We need the long member that carries one motor of a multirotor aircraft. Take its inboard end as datum. It sits between two shoulders 381 mm apart. A fitting enters each end by 26 mm; both will be cut to suit your bore. Their M3 threads lie above and below, at 14, 361 and 374 mm.

The rotor pulls up with 78 N at 429 mm, and the motor should not rise more than 2.5 mm. A motor controller, 15 mm wide and 24 high, rides inside with its underside 5.5 mm above the floor. Its tray needs a flat strip of floor 8 mm wide and takes M3 screws from below at 259 and 335 mm. Wires pass through too. The part lives in rotor wash and drizzle, and the narrower it is there, the better. 150 a year.

Stiffness upward and little width in the wash ask for a tall, narrow section. I take a drawn octagonal tube in 6063-T6, 25 mm wide and 38 high, with a 1 mm wall. Its flats keep the end fittings from turning and give the tray its floor. The bore is 23 x 36 mm, so the controller clears the bevels.

The second moment of area is about 18,100 mm⁴. Taken from the inboard shoulder, 78 N at 429 mm lifts the motor by about 1.6 mm. The highest stress is at the holes 14 mm from the end: 78 N × 415 mm on 830 mm³, or 39 MPa.

The tube is sawn to 381 mm and drilled in a jig, so every spare fits. All holes are 3.4 mm: three pairs above and below for the fittings, and two in the floor alone for the tray. Black anodising protects it from the wet.

The part in FreeCAD (millimetres):

```python
"""Arm tube. It lies along x with z up; its inboard end, the datum, is at x = 45."""

import math
import FreeCAD as App
import Part
from FreeCAD import Vector

CLEAR = {2: 2.4, 2.5: 2.9, 3: 3.4, 4: 4.5}  # ISO 273 medium
TUBE_W, TUBE_H, TUBE_BEVEL, TUBE_EDGE = 25, 38, 7, 3  # drawn over a mandrel: outside and bore hold +-0.1
TUBE_WALL = 1
TUBE_FROM = 45
TUBE_TO = 426
PLUG_L = 26
PLUG_SCREW = 14
POD_SCREWS = (7, 20)  # from the tube's end
TRAY_BOLTS = (-20, -96)
UP = Vector(0, 0, 1)
ARM_TUBE_SCREWS = (TUBE_FROM + PLUG_SCREW, *(TUBE_TO - x for x in POD_SCREWS))
TRAY_TUBE_SCREWS = [TUBE_TO - PLUG_L + x for x in TRAY_BOLTS]
ARM_TUBE_HOLES = [  # d, at, along, depth
    *((CLEAR[3], Vector(x, 0, s * TUBE_H / 2), UP * -s, TUBE_WALL) for x in ARM_TUBE_SCREWS for s in (-1, 1)),
    *((CLEAR[3], Vector(x, 0, -TUBE_H / 2), UP, TUBE_WALL) for x in TRAY_TUBE_SCREWS)]


def drill(piece, holes):
    """Cuts a table of holes into the piece."""
    return piece.cut([Part.makeCylinder(d / 2, depth, at, along) for d, at, along, depth in holes])


def octagon(start, end, inset=0):
    """A bar of the tube's outer section, or of one that lies so far inside it."""
    y, z = TUBE_W / 2 - inset, TUBE_H / 2 - inset
    bevel = TUBE_BEVEL - inset * (2 - math.sqrt(2))
    corners = [
        (y, z - bevel), (y - bevel, z), (bevel - y, z), (-y, z - bevel),
        (-y, bevel - z), (bevel - y, -z), (y - bevel, -z), (y, bevel - z)]
    points = [Vector(start, *corner) for corner in corners]
    section = Part.Face(Part.makePolygon(points + points[:1]))
    bar = section.extrude(Vector(end - start, 0, 0))
    long_edges = [e for e in bar.Edges if e.BoundBox.XLength > (end - start) / 2]
    return bar.makeFillet(TUBE_EDGE - inset, long_edges)


start = TUBE_FROM
end = TUBE_TO
holes = ARM_TUBE_HOLES

tube = octagon(start, end).cut(octagon(start, end, TUBE_WALL))
tube = drill(tube, holes)

result = tube
Part.show(result)
```
